A laser scanner stands up through a hole in a vehicle's plastic deck. This part trims the gap round it. Datum: the scanner's vertical axis and the deck's top.

- The scanner's body is 56 mm square, with 5 mm corners. The deck's hole is 60 mm square.
- The scanner's window begins 4 mm above the deck. Nothing, screw heads included, may stand more than 0.2 mm higher.
- The deck has four pilot holes for 2.9 mm tapping screws, with heads 2.4 mm high, at X ±22, Y ±41.
- On one side the deck rises 43 mm from the axis, in X. The other sides are free.
- The scanner and the deck are each screwed to the frame. The deck's holes leave 0.75 mm round its screws, so the two may shift slightly against each other.
- Indoors, with dust and occasional drips. 1,000 a year.

Height decides the thickness. On 1.5 mm sheet with powder on both faces, the 2.4 mm screw heads end about 4.1 mm above the deck, inside the limit. A 2 mm sheet would put them 0.6 mm into the window. Steel DC01 stays flat at 1.5 mm, and a flat laser-cut piece needs no tool. Black powder coating protects it.

The opening is 58 mm square, so 1 mm remains on each side of the scanner for the deck to shift. It overlaps the deck's hole by 1 mm all round.

The outside is 76 x 100 mm with 16 mm corners. In X it ends 38 mm from the axis, 5 mm short of the rise. It is longer in Y because the screws sit there, 9 mm from the edge. Their holes are 3.4 mm, which leaves 0.25 mm round each screw.

The model, in CadQuery:

```python
"""Scanner cover."""

import cadquery as cq

BEZEL, BEZEL_T, BEZEL_SCREWS = (76, 100, 16), 1.5, (44, 82)  # the cover round the scanner
SCANNER_W = 56
CLEAR = {3: 3.4, 4: 4.5, 5: 5.5, 6: 6.6, 8: 9, 10: 11}  # ISO 273 medium


def oblong(w, h, r, t):
    """A plate with rounded corners, standing on XY."""
    return cq.Workplane("XY").rect(w, h).extrude(t).edges("|Z").fillet(r)


sheet = (
    oblong(*BEZEL, BEZEL_T)
    .cut(oblong(SCANNER_W + 2, SCANNER_W + 2, 6, BEZEL_T))
    .cut(
        cq.Workplane("XY")
        .rarray(*BEZEL_SCREWS, 2, 2)
        .circle(CLEAR[3] / 2)
        .extrude(BEZEL_T)
    )
)

result = sheet
```
